- Sits between the outer rings of two crossed roller bearings in a robot's base joint, so that both share the arm's tilt of up to 1500 N m. The outer rings turn with the arm; the inner ones stand still.
- Datum: the joint's axis and the end face of the first outer ring.
- Both outer rings: 170 mm outside, 138.4 mm inside.
- Between the inner rings stands a steel gear ring, 135 mm across and nominally 17 mm thick. It lies from 1 to 18 mm beyond the datum, as each inner ring stands 1 mm further toward the output than its outer ring. With these two steps equal, the outer rings must stand exactly as far apart as the gear ring is thick, or the bearings strain each other.
- Twelve M6 screws on a 158 mm circle, the first at 15°, pass through both outer rings.
- The housing's bore is 178 mm.
- Greased and closed in; the joint warms by some 40 °C. 300 a year.

The length matters most: it has to equal the gear ring's, cold and warm. Over 17 mm and 40 °C, an aluminium spacer would grow about 0.0075 mm more than the steel ring and load the bearings against each other. C45 steel grows with it.

The piece is turned from bar with stock left on its seats, then ground to match the gear ring that it will be paired with. That pairing costs some care in the store, but avoids asking for a very tight tolerance on both parts. Equal lengths are right only if the 1 mm step from outer to inner ring is the same in both bearings. On bought bearings the steps can differ by more than the 0.0075 mm above, so both are measured on the spacer's side, and the spacer is ground to the gear ring's thickness plus the first bearing's step less the second's.

A lip 3 mm long at each end goes round the bearing's 170 mm outside with 0.02 mm of play and centres the two rings on each other. The lips' outside, 177 mm, leaves 0.5 mm to the housing all round.

The 140 mm bore turns round the standing gear ring with 2.5 mm to spare and still supports nearly the full face of the outer rings. Twelve 6.6 mm holes pass the screws.

The part in FreeCAD (millimetres):

```python
"""Bearing spacer. Its lips centre the base's two outer rings on each other. Its seats are ground to match the gear's circular spline, so that neither bearing is strained.
z = 0 is the drive's seat in the casting: the first outer ring's end face, the datum, is at z = 36, and the second outer ring lies above it."""

import math
import FreeCAD as App
import Part
from FreeCAD import Vector

SCREW = {3: (3.4, 0.5), 4: (4.5, 0.7), 5: (5.5, 0.8), 6: (6.6, 1), 8: (9, 1.25), 10: (11, 1.5), 12: (13.5, 1.75), 16: (17.5, 2)}  # clearance hole, pitch
GEAR_PLAY = 0.02
LIP = 3


def drive_sizes(**given):
    """A drive's sizes, with its levels along the axis: z = 0 is its seat in the casting, and the output looks up."""
    d = dict(given)
    d["z_race"] = d["flange_t"] + d["brim_t"]
    d["z_spline"] = d["z_race"] + d["race_h"] + 1
    d["z_out"] = d["z_spline"] + d["spline_h"]
    return d


MEDIUM = drive_sizes(flange_t=8, od=170, pcd=158, bolts=12, bolt=(6, 50), brim_t=4, race_h=24, spline_h=17)
STEADY = dict(spacer=177, spacer_bore=140, shift=MEDIUM["z_out"] - MEDIUM["z_race"] - 1)  # shift: from the gear's own bearing


def bevelled(points):
    """The corners of an outline of (x, y) and (x, y, chamfer)."""
    out = []
    for k, p in enumerate(points):
        here = Vector(p[0], p[1], 0)
        if len(p) > 2:
            for q in (points[k - 1], points[(k + 1) % len(points)]):
                way = (Vector(q[0], q[1], 0) - here).normalize()
                end = here + way * p[2]
                out.append((end.x, end.y))
        else:
            out.append((here.x, here.y))
    return out


def half_section(points):
    """A turned piece's half section, from (radius, z) and (radius, z, chamfer)."""
    corners = [Vector(r, 0, z) for r, z in bevelled(points)]
    return Part.Face(Part.makePolygon(corners + corners[:1]))


def hole_circle(d, pcd, count, top, depth, start=0):
    holes = []
    for k in range(count):
        angle = math.radians(start + k * 360 / count)
        base = Vector(pcd / 2 * math.cos(angle), pcd / 2 * math.sin(angle), top - depth)
        holes.append(Part.makeCylinder(d / 2, depth, base))
    return holes


def bearing_spacer_section():
    d, low = MEDIUM, MEDIUM["z_race"] + MEDIUM["race_h"]
    top, seat = d["z_race"] + STEADY["shift"], (d["od"] + GEAR_PLAY) / 2
    bore, outside = STEADY["spacer_bore"] / 2, STEADY["spacer"] / 2
    return [(bore, low, 0.5), (seat, low), (seat, low - LIP, 0.5), (outside, low - LIP, 0.5),
            (outside, top + LIP, 0.5), (seat, top + LIP, 0.5), (seat, top), (bore, top, 0.5)]


d = MEDIUM
spacer = half_section(bearing_spacer_section()).revolve(Vector(0, 0, 0), Vector(0, 0, 1), 360)
spacer = spacer.cut(hole_circle(SCREW[d["bolt"][0]][0], d["pcd"], d["bolts"], d["z_out"], d["spline_h"] + 2, 180 / d["bolts"]))

result = spacer
Part.show(result)
```
